Please design the captive nut that fixes a centrifuge rotor on its shaft and pushes it off again. Zero is the nut's lower thrust face when clamped, on a washer of 12 × 18 mm.

The shaft's M10 × 1 end stands 5 mm into the nut. Around it is a 19 mm chamber. Its ceiling, 8 mm up, is the foot of a plastic guide bush with a 14.3 mm bore that reaches to 22.5 mm. The nut must rise 2 mm freely, then press up against that foot with about 0.8 kN to free the cone.

A 5 mm hex key (ISO 2936) works it from above, between tube caps that stand higher than the bush. Torque is 3 to 5 N m, at every change of rotor. The nut is greased and wiped with ethanol. One a rotor, 1,000 a year.

A key and a thread work this nut at every rotor change, so I take 17-4PH bar, bought aged to 33 HRC. It is turned, tapped from the foot and broached without later heat treatment.

The foot is 18 mm across and 6 mm high, which leaves the 2 mm of free rise under the ceiling at 8 mm. The shank is 14 mm, with 0.15 mm of play a side in the bush. On release the foot bears on π/4 × (18² - 14.3²) = 94 mm², so 0.8 kN makes 9 MPa, which plastic bears.

At 5 N m the clamp force is about 5 / (0.2 × 0.010) = 2.5 kN. It passes from thread to foot; the shank carries only torque.

The nut is 36.5 mm long and brings the socket well above the bush, within the key's reach. The socket is 5.05 mm across flats and 6 mm deep, over a hole drilled 7.5 mm deep for the broach's chips.

The model, in OpenSCAD:

```openscad
// Clamping nut. Origin: middle of the foot.

$fn = 96;

EPS = 0.01;
EDGE = 0.3;
DRILL_ANGLE = 118;
BODY_H = 68;
PLATE = 5.5;
FOOT = 4;
HUB_H = 27.5;
PILOT_PROUD = 1;
CONE_L = 15.5;
NUT_D = 14;
NUT_L = 36.5;
NUT_CHAMFER = 1.2;
SOCKET_AF = 5.05;  // for hex key 5, ISO 2936
SOCKET_SINK = 6.2;
SOCKET_DEPTH = 6;
SOCKET_PILOT = 5.1;
SOCKET_DRILL_DEPTH = 7.5;
NUT_FOOT_D = 18;  // captive foot
FLOAT = 2;        // its free play before it jacks the hub off the cone
SHAFT_THREAD = 10;  // M10 x 1 of the motor shaft, which stands 5 in the nut: 2 to float, 3 to jack
SHAFT_PITCH = 1;
NUT_THREAD_L = 16;
NUT_DRILL_DEPTH = 19;
COLLAR_L = 8;
BUSH_FOOT_H = 1.5;
WASHER_T = 1;
POINT = 0.5 / tan(DRILL_ANGLE / 2);  // height of a drill's cone, in diameters
HUB_TOP = HUB_H + PLATE + PILOT_PROUD;
TOP_Z = FOOT + BODY_H;
SEAT_Z = TOP_Z - PLATE;
HUB_Z = SEAT_Z - HUB_H;
NUT_Z = HUB_Z + CONE_L + WASHER_T;
COLLAR_Z = HUB_Z + HUB_TOP;
NUT_FOOT_H = COLLAR_Z - COLLAR_L - BUSH_FOOT_H - FLOAT - NUT_Z;

// A blind hole with the drill's point, going up from z = 0.
module drilled(d, depth) {
    rotate_extrude()
        polygon([[0, -EPS], [d / 2, -EPS], [d / 2, depth], [0, depth + POINT * d]]);
}

module body() {
    rotate_extrude()
        polygon([
            [0, 0],
            [NUT_FOOT_D / 2 - EDGE, 0],
            [NUT_FOOT_D / 2, EDGE],
            [NUT_FOOT_D / 2, NUT_FOOT_H],
            [NUT_D / 2, NUT_FOOT_H],
            [NUT_D / 2, NUT_L - NUT_CHAMFER],
            [NUT_D / 2 - NUT_CHAMFER, NUT_L],
            [SOCKET_SINK / 2, NUT_L],
            [0, NUT_L - SOCKET_SINK / 2]
        ]);
}

// The shaft's thread, with a 90 degree countersink at the foot.
module thread_bore() {
    rotate_extrude()
        polygon([
            [0, -EPS],
            [SHAFT_THREAD / 2 + EDGE + EPS, -EPS],
            [SHAFT_THREAD / 2, EDGE],
            [SHAFT_THREAD / 2, NUT_THREAD_L],
            [0, NUT_THREAD_L]
        ]);
}

difference() {
    body();
    thread_bore();
    drilled(SHAFT_THREAD - SHAFT_PITCH, NUT_DRILL_DEPTH);
    translate([0, 0, NUT_L])
        mirror([0, 0, 1])
            drilled(SOCKET_PILOT, SOCKET_DRILL_DEPTH);
    translate([0, 0, NUT_L - SOCKET_DEPTH])
        cylinder(h = SOCKET_DEPTH + EPS, d = SOCKET_AF / cos(30), $fn = 6);
}
```
